- Front half of a burette's control panel, which slopes at 36°. If 50 mL of titrant is poured over it, none may reach the circuit board.
- Datum: the middle of the fascia's lower edge, on the outer face; x across, y up the slope, z outward.
- Rear half: meets this part at z = −9.2, 115 mm wide, y = −9.5 to 89.5, corners 4 mm.
- Circuit board: its front lies at z = −9.2, with screw holes at x = ±50, y = 3 and 80 for 2.9 mm screws from behind.
- Buttons, 3.5 mm across: x = ±32, y = 10.1 and 26.1.
- Encoder at x = 0, y = 21.5: 7 mm bush to z = 2.3. Its knob's rim comes down to z = 0.6.
- Display: 68 × 40 mm, centred at y = 61, front at z = −1.35.
- Bonded on: a lens, 73 × 45 × 0.75 mm, over the display; then a film, 107 × 85 × 0.3 mm, flush, with a 10 mm hole at the encoder.
- The board takes most of the finger forces. Ethanol wipes. 2,000 yearly.

The bonded film and lens close every opening in the face except the one for the encoder, so that one needs its own barrier. A round dam stands there, 3 mm above the face and 0.7 mm higher than the encoder's bush. At 9.6 mm across it fits the film's hole, and its 7.4 mm bore clears the bush. Liquid flows round it and down the slope.

The joint with the rear half needs a seal too. Two flat rims meet there, level with the board's front, and bare rims would let liquid that runs off the face creep in and reach the board. So at assembly an unbroken 1 mm bead of neutral-curing alkoxy silicone, which doesn't corrode the board's copper as oxime types can, is laid all round the 2 mm rim. Its section of 0.79 mm² can fill a gap of 0.39 mm over the rim's full width, where the rims don't quite touch. All four screws go in before the silicone skins, so that it cures with the joint closed. To open the panel for repair, the bead must be cut, and a new one laid afterwards.

The film lies in a recess 0.3 mm deep, so it is flush and its edge is protected. A deeper step of 1.05 mm holds the lens under it, on a ledge about 2.4 mm wide for the adhesive. The display's front stands higher than the wall's underside, so the opening is 68.6 × 40.6 mm and lets the whole module in.

Under the film, 4.4 mm holes pass the four buttons freely.

The shell is injection-moulded in ABS, to which adhesives hold well. Side walls are 2 mm. Four bosses reach down to z = −9.2 and hold the board at its height. Their screw holes are blind and stop 1.4 mm below the film.

CAD program (CadQuery, mm):

```python
"""Case front."""

import math
import cadquery as cq

WALL, DRAFT, ROOT = 2, 1, 0.6  # mouldings: wall, draft and inside radius
EDGE = 1.5
CASE_W = 115
CASE_FROM = -9.5
CASE_TO = 89.5
CASE_SPLIT = 9.2  # the rim here is sealed at assembly with a 1 mm bead of neutral-curing alkoxy silicone
CASE_CORNER = 4
FACE_W, FACE_L, FACE_T = 107, 85, 0.3
SCREEN_Y = 61
DISPLAY = (68, 40, 5)
KEYS = [(x, y) for y in (26.1, 10.1) for x in (-32, 32)]
LENS = (73, 45, 0.75)  # bonded between fascia and case
KNOB_Y = 21.5
FASCIA_HOLE = 10
CASE_SCREWS = [(x, y) for y in (3, 80) for x in (-50, 50)]


def post(points, d, start, end, draft=DRAFT):
    """Round bosses or cored holes along z that narrow from start to end."""
    height = abs(end - start)
    cone = cq.Solid.makeCone(
        d / 2,
        d / 2 - height * math.tan(math.radians(draft)),
        height,
        cq.Vector(0, 0, start),
        cq.Vector(0, 0, 1 if end > start else -1),
    )
    return cq.Workplane("XY").pushPoints(points).eachpoint(lambda loc: cone.moved(loc))


def slab(y, w, l, r, start, end, draft=DRAFT):
    """A block with round corners, centred on y, that narrows from start to end."""
    plane = cq.Plane((0, y, start), (1, 0, 0), (0, 0, 1 if end > start else -1))
    outline = cq.Sketch().rect(w, l).vertices().fillet(r)
    return cq.Workplane(plane).placeSketch(outline).extrude(abs(end - start), taper=draft)


def case_block(inset, start, end):
    return slab(
        (CASE_FROM + CASE_TO) / 2,
        CASE_W - 2 * inset,
        CASE_TO - CASE_FROM - 2 * inset,
        CASE_CORNER - inset,
        start,
        end,
    )


inner = -FACE_T - WALL
cavity = case_block(WALL, -CASE_SPLIT, inner).faces(">Z").edges().fillet(ROOT)

shell = (
    case_block(0, -CASE_SPLIT, 0)
    .faces(">Z").edges().fillet(EDGE)
    .cut(cavity)
    .cut(slab(FACE_L / 2, FACE_W + 0.4, FACE_L + 0.4, 1.7, 0, -FACE_T))
    .cut(slab(SCREEN_Y, DISPLAY[0] + 0.6, DISPLAY[1] + 0.6, 0.5, inner, 0, 0))
    .cut(slab(SCREEN_Y, LENS[0] + 0.5, LENS[1] + 0.5, 1, 0, -FACE_T - LENS[2]))
    .cut(cq.Workplane("XY").pushPoints(KEYS).circle(2.2).extrude(CASE_SPLIT, both=True))
)

# a dam under the knob
shell = shell.union(post([(0, KNOB_Y)], FASCIA_HOLE - 0.4, -FACE_T, 3)).cut(
    cq.Workplane("XY").center(0, KNOB_Y).circle(3.7).extrude(CASE_SPLIT, both=True)
)

shell = shell.union(post(CASE_SCREWS, 6.2, inner, -CASE_SPLIT)).cut(
    post(CASE_SCREWS, 2.4, -CASE_SPLIT, -1.7, 0.5)
)

result = shell
```
